This is the housing of a spring balancer that helps a robot's shoulder. It swings on two trunnions while a rod pulls a piston forward against springs inside.

- Datum: where the trunnion axis crosses the balancer's axis.
- The springs are 230 mm across and the piston 232. The piston's rear face rests 195 mm behind the datum, and a 30 mm screw head stands 20 mm behind that.
- A front plate seats 274 mm ahead of the datum: spigot 245.7 mm across and 4 mm high, twelve M10 screws on a 262 mm circle.
- Needle bearings, 58 mm outside and 24 long, press in from either side; their outer faces lie 156.5 mm from the axis.
- Thrust on the plate: 20 kN.
- The robot's arm sweeps past 151 mm from the axis.
- Fitters must push the piston forward from behind against 8 kN, and sling the unit.
- 200 a year.

A closed tube with two side bosses is a natural casting, and ductile iron takes the threads and bearing seats directly. It is cast lying, round one core, held through the open mouth and a 90 mm hole in the rear wall. That hole also gives room for the piston's screw head.

The 240 mm bore stays as cast: the piston runs 4 mm clear, so nothing rubs. The outside is 286 mm, which keeps 8 mm from the arm's sweep, and 5 at the lifting pad. The 23 mm wall comes from the M10 threads in its rim; 20 kN would stress it by only about 1 MPa.

The mouth is faced and bored to 246 mm for the spigot. Each side boss is 94 mm across at its face, and its blind seat leaves 12.5 mm of iron before the spring chamber.

Six M10 × 1 threads in the rear wall take jack screws, 1.3 kN each, to lift the piston. Two M12 threads on a pad on top take lifting eyes. A DIN 580 eye has 20.5 mm of thread: in a thread only 15 mm deep, its collar would stand 5.5 mm off the pad and its shank could bend under load. Both holes are therefore drilled through the 25 mm of iron there and tapped 22 mm deep. The eyes come out before the arm moves, and M12 × 16 set screws in thread sealant then close the holes.

The model, in OpenSCAD:

```openscad
// Balancer shell.

$fn = 96;
FINE = 360;  // facets of the large diameters

STOCK = 3;  // left on a casting where it is machined
LEAD = 1;  // lead-in chamfer of the bearing seats
NEEDLE_PRESS = 0.04;
OVER = 0.5;  // cutters stand this far out of the faces they open

SHELL_D = 286;
SHELL_BORE = 240;
SHELL_REAR = -224;
SHELL_FRONT = 274;
SHELL_BOSS = 156.5;
SHELL_PILOT = 246;
SHELL_HOLE = 90;
LIFTING_PAD = SHELL_D / 2 + 2;
PAD_HEIGHT = 8;
EYES = [58, 112];
TRUNNION_BEARING = [50, 58, 24];

function arc(x, y, r, from, to, steps = 24) =
    [for (i = [0:steps]) let (a = from + (to - from) * i / steps) [x + r * cos(a), y + r * sin(a)]];

// Stands children on a plane that looks along an axis.
module facing_front(x = 0) {
    translate([x, 0, 0]) rotate([90, 0, 90]) children();
}

module facing_rear(x) {
    translate([x, 0, 0]) rotate([-90, 0, 90]) children();
}

module facing_side(side) {
    translate([0, side * SHELL_BOSS, 0]) rotate([-90 * side, 0, 0]) children();
}

// Places at even steps round a circle.
module around(count, circle, start = 0) {
    for (k = [0:count - 1])
        rotate(start + k * 360 / count) translate([circle / 2, 0, 0]) children();
}

// A tapped hole: the thread, with the tap drill below it.
module tapped(d, depth, drill, drilled, point = 0) {
    translate([0, 0, -depth]) cylinder(d = d, h = depth + OVER);
    translate([0, 0, -drilled]) cylinder(d = drill, h = drilled);
    if (point > 0)
        translate([0, 0, -drilled - point]) cylinder(d1 = 0, d2 = drill, h = point);
}

// A round pocket below the plane; lead: the chamfer of a fit.
module bore(d, depth, lead) {
    mouth = d / 2 + lead;
    rotate_extrude()
        polygon([[0, -depth], [d / 2, -depth], [d / 2, -lead], [mouth, 0], [mouth, OVER], [0, OVER]]);
}

// A raised round face, faced off.
module ring(d) {
    cylinder(d = d + 2, h = STOCK + 2);
}

module shell_room() {
    r = 12;
    floor_x = SHELL_REAR + 18;
    facing_front() rotate_extrude($fn = FINE)
        polygon(concat(
            [[0, SHELL_REAR - 5], [SHELL_HOLE / 2, SHELL_REAR - 5], [SHELL_HOLE / 2, floor_x]],
            arc(SHELL_BORE / 2 - r, floor_x + r, r, -90, 0),
            [[SHELL_BORE / 2, SHELL_FRONT + 8], [0, SHELL_FRONT + 8]]
        ));
}

module shell_body() {
    r = 8;
    flat_r = SHELL_HOLE / 2 + 15;
    slope = atan2(5, SHELL_D / 2 - flat_r);  // of the rear face
    corner_r = SHELL_D / 2 - r;
    corner_x = SHELL_REAR + (corner_r - flat_r) * tan(slope) + r / cos(slope);
    facing_front() rotate_extrude($fn = FINE)
        polygon(concat(
            [[0, SHELL_REAR], [flat_r, SHELL_REAR]],
            arc(corner_r, corner_x, r, slope - 90, 0),
            [
                [SHELL_D / 2, SHELL_FRONT - 6],
                [SHELL_D / 2 - 3, SHELL_FRONT + 1],
                [SHELL_BORE / 2, SHELL_FRONT + STOCK],
                [0, SHELL_FRONT + STOCK]
            ]
        ));

    for (side = [-1, 1])
        facing_side(side) rotate_extrude($fn = 192)
            polygon([[0, -30], [48, -30], [47, 1], [0, STOCK + 1]]);

    hull()
        for (x = EYES)
            translate([x, 0, LIFTING_PAD - PAD_HEIGHT])
                cylinder(r1 = 19, r2 = 19 - PAD_HEIGHT * tan(10), h = PAD_HEIGHT);
}

module shell_end_cuts() {
    facing_front(SHELL_FRONT) {
        // plate seat
        ring(SHELL_D, $fn = FINE);
        // plate pilot
        bore(SHELL_PILOT, 5, 0.5, $fn = FINE);
        // plate screws
        around(12, 262, 15) tapped(10, 21, 8.5, 25.5);
    }
}

module shell_side_cuts() {
    for (side = [-1, 1])
        facing_side(side) {
            // trunnion boss
            ring(96);
            // bearing seat
            bore(TRUNNION_BEARING[1] - NEEDLE_PRESS, TRUNNION_BEARING[2], LEAD, $fn = 192);
        }
}

// jack screws in them push the piston forward while the unit is fitted; then they are plugged
module shell_vents() {
    facing_rear(SHELL_REAR) around(6, 200) tapped(10, 22, 9, 26.5);
}

// an eye has 20.5 of thread, and its collar must seat; set screws close them afterwards
module lifting_eyes() {
    for (x = EYES)
        translate([x, 0, LIFTING_PAD]) tapped(12, 22, 10.2, 26, point = 0.3 * 10.2);
}

difference() {
    shell_body();
    shell_room();
    shell_end_cuts();
    shell_side_cuts();
    shell_vents();
    lifting_eyes();
}
```
